An aiming camera hangs flat under the drone's belly, and it needs something between the two. 300 a year.

From the camera's centre, x to the right and y to the rear:
- Camera: 112 × 60 mm, 190 g, four M3 threads in its top at (±32, ±20).
- Belly: flat as far as about x = −30, where it starts to curve up; four M4 threads at (−15, ±38) and (45, ±38).
- The camera's lead leaves its top at (19, 3) and goes straight up through a 9 mm grommet, whose rim is 11.4 mm across and stands 1.2 mm proud of the belly.
- The drop unit's wall is at x = 64.

The camera is joined to your part on the bench, and the pair is then screwed up from below. A hard landing pulls on it with about 15 N. It gets wet and salty.

The two hole patterns don't match, and the belly screws must be reachable with the camera already in place. A flat plate between them solves both. I laser-cut it from 3.04 mm 6061-T6 and anodise it.

The plate is 118 × 62 mm, just larger than the camera, and ends 5 mm short of the drop unit. Two 13 mm wide strips cross it and stick out front and rear, with the M4 holes in their ends. Those holes lie 8 mm outside the camera's flanks, so a key reaches the screws from below.

The camera's own screws go in from above, where the plate lies against the belly, so their holes are countersunk and the heads end flush. The thickness leaves 1.3 mm of metal under the countersinks. A 50 × 44 mm window clears the grommet and the lead, and it saves weight together with two 20 mm holes.

The model, in CadQuery:

```python
"""Camera bracket, the belly's side up. X and Y count from the drone's middle, so the camera's centre is at CAMERA_AT; z = 0 is the face on the camera."""

import cadquery as cq

CAMERA, CAMERA_AT, BRACKET = (112, 60, 40), (-115, -12), 3.04
BRACKET_HOLES = [(x, y) for x in (-130, -70) for y in (-50, 26)]
CAMERA_HOLES = [(CAMERA_AT[0] + x, CAMERA_AT[1] + y) for x in (-32, 32) for y in (-20, 20)]

plate = (
    cq.Workplane("XY", origin=(*CAMERA_AT, 0))
    .rect(CAMERA[0] + 6, CAMERA[1] + 2)
    .extrude(BRACKET)
    .edges("|Z")
    .fillet(5)
)
arms = (
    cq.Workplane("XY")
    .pushPoints([(x, CAMERA_AT[1]) for x in sorted({x for x, _ in BRACKET_HOLES})])
    .slot2D(BRACKET_HOLES[1][1] - BRACKET_HOLES[0][1] + 13, 13, 90)
    .extrude(BRACKET)
)
window = (
    cq.Workplane("XY", origin=(*CAMERA_AT, 0))
    .rect(50, 44)
    .extrude(BRACKET)
    .edges("|Z")
    .fillet(6)
)

result = (
    plate.union(arms)
    .cut(window)
    .faces(">Z")
    .workplane(origin=(0, 0, BRACKET))
    .pushPoints([(CAMERA_AT[0] + x, CAMERA_AT[1]) for x in (-42, 42)])
    .hole(20)
    .pushPoints(BRACKET_HOLES)
    .hole(4.5)
    .pushPoints(CAMERA_HOLES)
    .cskHole(3.4, 6.8, 90)
)
```
